Two thin tubes spray cutting water on the blade of a wafer saw, and each needs its open tip shut for good, so that all the water leaves by the side jets. The tube is 304 stainless, 3 mm outside and 2 mm inside; measured from the tip, the nearest jet hole begins 8.6 mm down the bore, and nothing may stand out past the tip. Deionised water at 0.3 MPa fills the tube, silicon slurry splashes its outside, and at two per saw we use 400 pieces a year.

The water pushes on the closed end with only 0.3 × π × 1² = 0.9 N, so a tight joint matters and strength doesn't. A plain pin, silver brazed into the bore, does it without a thread or a head.

It is 1.9 mm across, which leaves 0.05 mm a side, a gap that draws the molten braze in all round. At 3 mm long it has π × 1.9 × 3 = 18 mm² of joint, sits flush with the tip, and stays 5.6 mm away from the nearest jet, so braze is unlikely to reach that hole.

The pin is 304 like the tube, so both expand alike in the flame and resist the water equally. It is simply cut from wire and tumbled to take off the burrs, which would otherwise stop it from entering the bore.

The model, in FreeCAD:

```python
"""Nozzle plug."""

import FreeCAD as App
import Part
from FreeCAD import Vector

nozzle_bore = 2
plug_l = 3

result = Part.makeCylinder((nozzle_bore - 0.1) / 2, plug_l)
Part.show(result)
```
